- Guides, latches and shields one plug-in network module on a circuit board.
- Datum: mouth y = 0, module's underside z = 0, middle x = 0.
- Module: opening 14 x 8.95; 0.4 play in height; rear end at y 47.5 when home. Latch post 2.65 x 2.6, from y 2.5; release pushes the latch to z -0.65.
- Board face: z = -1.3 at the mouth, rising 1° rearward. Plated holes 0.95:
  - x -7.125: y 11.6, 31.6, 34.4, 39.1, 41.6, 44.1
  - x 7.125: y 16.6, 26.6, 34.4, 36.6, 39.1, 44.1, 46.6
  - y 48.675: x -4.8, 0, 4.8
  - (0, 12), (-1.45, 28.6), (3.95, 28.6)
- Connector inside: 11.2 wide, y 38.4 to 47.6, 5.4 over the board.
- A 0.05 spring collar hooks round the floor's front edge, bend radius 0.1 inside.
- Latched pull 90 N. Noise up to 5 GHz stays in; warm air gets out.
- 400,000 a year. Millimetres.

Walls, latch springs and solder tails can all come from one strip: phosphor bronze CuSn8 in spring temper, 0.25 mm, yielding at 620 MPa. A progressive die cuts the blank, which is folded round a mandrel; a flap with three clasps closes it over the right wall.

The latch tongue is 5.1 wide and 10.5 long. It stands 0.53 over the floor, more than the 0.4 of play, so it always presses. Its window leaves 2.1 mm of strip: 90 / (2.1 x 0.25) = 171 MPa in tension.

Nineteen tails fill the holes, and their shoulders stand on the sloping board. The floor stops at y 33.3, ahead of the connector. Two rear arms reach 0.9 mm into the module's path and push it off the latch; their lower edges rise toward the middle to clear the connector. Two side lances press on the module.

The floor's edge stands back 0.15 for the collar's hooks. Twelve 2 mm roof holes vent air and are small against the 60 mm wavelength at 5 GHz.

The part in FreeCAD (millimetres):

```python
"""Cage."""

from math import dist, radians, sin, tan
import FreeCAD as App
import Part
from FreeCAD import Vector

MOUTH_Z = 1.3
CAGE_TILT = 1
CAGE_W, CAGE_H, CAGE_L, CAGE_T, CAGE_R, SLIT = 14, 8.95, 48.8, 0.25, 0.5, 0.3
VENT_D, VENT_PITCH, VENT_ROWS = 2, 9, 4
VENTS = [(x, y + VENT_PITCH * row) for x, y in ((-4, 16.5), (0, 12), (4, 16.5)) for row in range(VENT_ROWS)]
FLOOR_END, FLAP_H, FLAP_SLOT_W, FLAP_SLOT_H = 33.3, 4, 1.5, 0.8
CLASP_Y, CLASP_Z, CLASP_L, CLASP_W = (12.6, 21.6, 31.6), 3.2, 1.8, 1.2  # they hook the flap into the right wall
LANCE_Y, LANCE_Z, LANCE_L, LANCE_W, LANCE_IN = 34, 3.5, 6.5, 1.8, 0.45  # presses on a module's side; slit round instead of sheared
KICK_Z, KICK_TAPER, KICK_TIP, KICK_ANGLE = 4.2, 3, 0.4, 105  # two arms over the connector push a freed module off the latch
TAILS = {-1: (11.6, 31.6, 34.4, 39.1, 41.6, 44.1), 1: (16.6, 26.6, 34.4, 36.6, 39.1, 44.1, 46.6)}  # left and right
FLOOR_TAILS, REAR_TAILS = [(0, 12), (-1.45, 28.6), (3.95, 28.6)], (-4.8, 0, 4.8)  # the first props the latch's root
TAIL_W = 0.7
TAIL_L = 2
SHOULDER_W = 1.4
FLOOR_SHOULDER_W = 2.6
LATCH_W = 5.1
LATCH_R = 1
LATCH_RISE = 0.55
LATCH_L = 10.5
LATCH_LINE = [(0, -0.45), (1.4, LATCH_RISE - CAGE_T / 2), (LATCH_L - 1, -CAGE_T / 2), (LATCH_L, -CAGE_T / 2)]  # middle of the strip
LATCH_WINDOW = [(-1.5, 2.3, 0.25), (1.5, 2.3, 0.25), (1.5, 2.8, 0), (0, 5.8, 0.25), (-1.5, 2.8, 0)]  # takes the SFP latch post, 2.65 x 2.6, from 2.5 behind the mouth
WALL_X, REAR_Y, STRIP_X = (CAGE_W + CAGE_T) / 2, CAGE_L - CAGE_T / 2, LATCH_W / 2 + SLIT
FLAP_X, TAIL_ROOM, NOTCH_X = WALL_X + CAGE_T, SHOULDER_W + 2 * SLIT, -3.5
FOLD = (TAILS[-1][0] + TAIL_ROOM / 2, TAILS[-1][1] - TAIL_ROOM / 2)  # the floor hangs on the left wall between two tails
NOTCHES = [(LATCH_L, FOLD[0]), (FOLD[1], FLOOR_END)]  # where these are cut out of it
FLAT_X = CAGE_W / 2 - CAGE_R
FLAT_Z = CAGE_H - CAGE_R
SKIRT_END = CAGE_L - CAGE_T - 0.05
WALL_END = SKIRT_END - CAGE_T - CAGE_R  # where the arms' bends begin
COLLAR_T = 0.05
CLIP_R = 0.1
COLLAR_Y = CLIP_R + COLLAR_T  # the floor's edge stands back by the bend of the collar's hooks
SKIRT_EDGE = [  # y, z: behind the floor the side walls reach down level with its underside, 0.2 to 0.5 clear of the board, and back to the rear wall
    (FLOOR_END + SLIT, -CAGE_T), (SKIRT_END, -CAGE_T), (SKIRT_END, KICK_Z - SLIT), (WALL_END, KICK_Z - SLIT), (WALL_END, CAGE_R), (FLOOR_END + SLIT, CAGE_R)]
KICK_CORNER = WALL_END + (CAGE_R + CAGE_T / 2) * tan(radians(KICK_ANGLE / 2))
KICK_LINE = [(WALL_X, WALL_END - 1), (WALL_X, KICK_CORNER), (KICK_TIP, KICK_CORNER - (WALL_X - KICK_TIP) * tan(radians(KICK_ANGLE - 90)))]  # x, y
CLASP_LINE, LANCE_LINE = ([(0, 0), (0.4, 0), tip] for tip in ((CLASP_L, CAGE_T), (LANCE_L, LANCE_IN)))  # from the root, and inward
X, Y, Z = Vector(1, 0, 0), Vector(0, 1, 0), Vector(0, 0, 1)


def outline(corners):
    """A face from its corners, each rounded by its own radius."""
    points = [Vector(*corner[:2]) for corner in corners]
    ends, edges = [], []
    for i, corner in enumerate(corners):
        point = points[i]
        first = last = point
        rounded = any(corner[2:])
        if rounded:
            radius = corner[2]
            back = (points[i - 1] - point).normalize()
            ahead = (points[(i + 1) % len(points)] - point).normalize()
            half = back.getAngle(ahead) / 2
            first = point + back * (radius / tan(half))
            last = point + ahead * (radius / tan(half))
            middle = point + (back + ahead).normalize() * (radius / sin(half) - radius)
        if ends:
            edges.append(Part.LineSegment(ends[-1], first).toShape())
        if rounded:
            edges.append(Part.Arc(first, middle, last).toShape())
        ends += [first, last]
    edges.append(Part.LineSegment(ends[-1], ends[0]).toShape())
    return Part.Face(Part.Wire(edges))


def plate(corners, root, along, inward, width):
    """An outline drawn from its root in two directions, and extruded square to both."""
    normal = along.cross(inward)
    face = outline(corners)
    face.Placement = App.Placement(root, App.Rotation(along, inward, normal, "ZXY"))
    return face.extrude(normal * width)


def bent(line, thickness, radius):
    """The section of a bent strip, from its middle line and its inner radius."""
    middle = [Vector(*point) for point in line]
    ways = [(end - start).normalize() for start, end in zip(middle, middle[1:])]
    ways = [ways[0], *ways, ways[-1]]
    left, right = [], []
    for point, before, after in zip(middle, ways, ways[1:]):
        across = Z.cross(before + after) * (thickness / 2 / (1 + before.dot(after)))
        if before is after:  # an end of the strip
            radii = (0, 0)
        elif before.cross(after).z > 0:
            radii = (radius, radius + thickness)
        else:
            radii = (radius + thickness, radius)
        left.append((point.x + across.x, point.y + across.y, radii[0]))
        right.append((point.x - across.x, point.y - across.y, radii[1]))
    return left + right[::-1]


def board_under(along):
    """The board's face as the cage sees it: deeper toward the mouth."""
    return along * tan(radians(CAGE_TILT)) - MOUTH_Z


def tail(middle, along):
    """A cage tail under a wall; its shoulder stands on the board."""
    board = board_under(along)
    half = [(SHOULDER_W, CAGE_R), (SHOULDER_W, board), (TAIL_W, board), (TAIL_W, board - TAIL_L + 0.4), (TAIL_W / 2, board - TAIL_L)]
    return [(middle + side * w / 2, z) for side in (-1, 1) for w, z in half[::-side]]


def floor_tail(along):
    """The middle line of a tail that is bent down out of the floor, from its root 1 ahead of its hole."""
    return [(0, 0), (1, 0), (1, board_under(along) - TAIL_L + CAGE_T / 2)]


def opening(line):
    """The length of the opening that a bent tongue leaves in the sheet."""
    return sum(map(dist, line, line[1:])) + SLIT


t, r = CAGE_T, CAGE_R
roof, floor = CAGE_H + t / 2, -t / 2
tongues = [  # root, the way along, the way inward, middle line, width
    *[(Vector(FLAP_X, y, CLASP_Z), Vector(0, 0, -1), Vector(-1, 0, 0), CLASP_LINE, CLASP_W) for y in CLASP_Y],
    *[(Vector(side * WALL_X, LANCE_Y, LANCE_Z), Y, Vector(-side, 0, 0), LANCE_LINE, LANCE_W) for side in (-1, 1)],
    *[(Vector(x, y - 1, floor), Y, Z, floor_tail(y), FLOOR_SHOULDER_W) for x, y in FLOOR_TAILS]]

# the floor folds from the left wall and laps the right one with a flap; at the mouth each wall turns in a strip of it
strips = []
for start, end, line in ((LATCH_L, FLOOR_END, [(-WALL_X, 1), (-WALL_X, floor), (FLAP_X, floor), (FLAP_X, FLAP_H)]),
                         *[(0, LATCH_L - SLIT, [(side * WALL_X, 1), (side * WALL_X, floor), (side * STRIP_X, floor)]) for side in (-1, 1)]):
    strips.append(plate(bent(line, t, r), Vector(0, start, 0), X, Z, start - end))
cage = strips[0].fuse(strips[1:])
cage = cage.cut(Part.makeBox(2 * FLAT_X, 2 * COLLAR_Y, 1, Vector(-FLAT_X, -COLLAR_Y, -0.5)))
for start, end in NOTCHES:
    cage = cage.cut(Part.makeBox(CAGE_W, end - start, 1, Vector(NOTCH_X - CAGE_W, start, r - 1)))
for y in TAILS[1][:2]:  # two right tails pass through the flap's bend and take the latch's pull
    cage = cage.cut(Part.makeBox(2, FLAP_SLOT_W, 2, Vector(FLAT_X, y - FLAP_SLOT_W / 2, FLAP_SLOT_H - 2)))

# side walls and roof
cage = cage.fuse(plate(bent([(WALL_X, r), (WALL_X, roof), (-WALL_X, roof), (-WALL_X, r)], t, r), Vector(), X, Z, -WALL_END))
for side, row in TAILS.items():
    for corners in (SKIRT_EDGE, *[tail(y, y) for y in row]):
        cage = cage.fuse(plate(corners, Vector(side * WALL_X - t / 2, 0, 0), Y, Z, t))
for y in CLASP_Y:  # each clasp stands on the sill of a window
    cage = cage.cut(Part.makeBox(
        t, CLASP_W + 2 * SLIT, CLASP_L + 0.05,
        Vector(WALL_X - t / 2, y - CLASP_W / 2 - SLIT, CLASP_Z - CLASP_L - 0.05)))

# kick-out arms, tapered
for side in (-1, 1):
    arm = bent([(side * x, y) for x, y in KICK_LINE], t, r)
    cage = cage.fuse(plate(arm, Vector(0, 0, KICK_Z), X, Y, FLAT_Z - SLIT - KICK_Z))
cage = cage.cut(plate(
    [(SLIT - FLAT_X, KICK_Z), (FLAT_X - SLIT, KICK_Z), (0, KICK_Z + KICK_TAPER)],
    Vector(0, FLOOR_END, 0), X, Z, FLOOR_END - CAGE_L))

# rear wall, which covers the ends of the side walls
cage = cage.fuse(plate(bent([(WALL_END - 1, roof), (REAR_Y, roof), (REAR_Y, r)], t, r), Vector(-FLAT_X, 0, 0), Y, Z, 2 * FLAT_X))
cage = cage.fuse(Part.makeBox(CAGE_W + 2 * t, t, FLAT_Z - SLIT + t, Vector(-CAGE_W / 2 - t, REAR_Y - t / 2, -t)))
for x in REAR_TAILS:
    cage = cage.fuse(plate(tail(x, REAR_Y), Vector(0, REAR_Y + t / 2, 0), X, Z, t))

# clasps, side lances and floor tails, each slit out of its sheet and bent
for root, along, inward, line, width in tongues:
    across = along.cross(inward)
    length = opening(line)
    slot = [(0, -t / 2), (length, -t / 2), (length, t / 2), (0, t / 2)]
    cage = cage.cut(plate(slot, root - across * (width / 2 + SLIT), along, inward, width + 2 * SLIT))
    cage = cage.fuse(plate(bent(line, t, r), root - across * (width / 2), along, inward, width))
shoulder = FLOOR_SHOULDER_W - TAIL_W
for x, y in FLOOR_TAILS:  # the floor's shoulders
    for side in (-1, 1):
        cage = cage.cut(Part.makeBox(
            shoulder, 1, 2 * TAIL_L,
            Vector(x + side * FLOOR_SHOULDER_W / 2 - shoulder / 2, y - 0.5, board_under(y) - 2 * TAIL_L)))

# latch tongue
cage = cage.fuse(plate(bent(LATCH_LINE, t, LATCH_R), Vector(-LATCH_W / 2, 0, 0), Y, Z, LATCH_W))
cage = cage.cut(plate(LATCH_WINDOW, Vector(0, 0, -1), X, Y, 2))

# vents
cage = cage.cut([Part.makeCylinder(VENT_D / 2, 2 * t, Vector(x, y, roof - t)) for x, y in VENTS])

result = cage.removeSplitter()
Part.show(result)
```
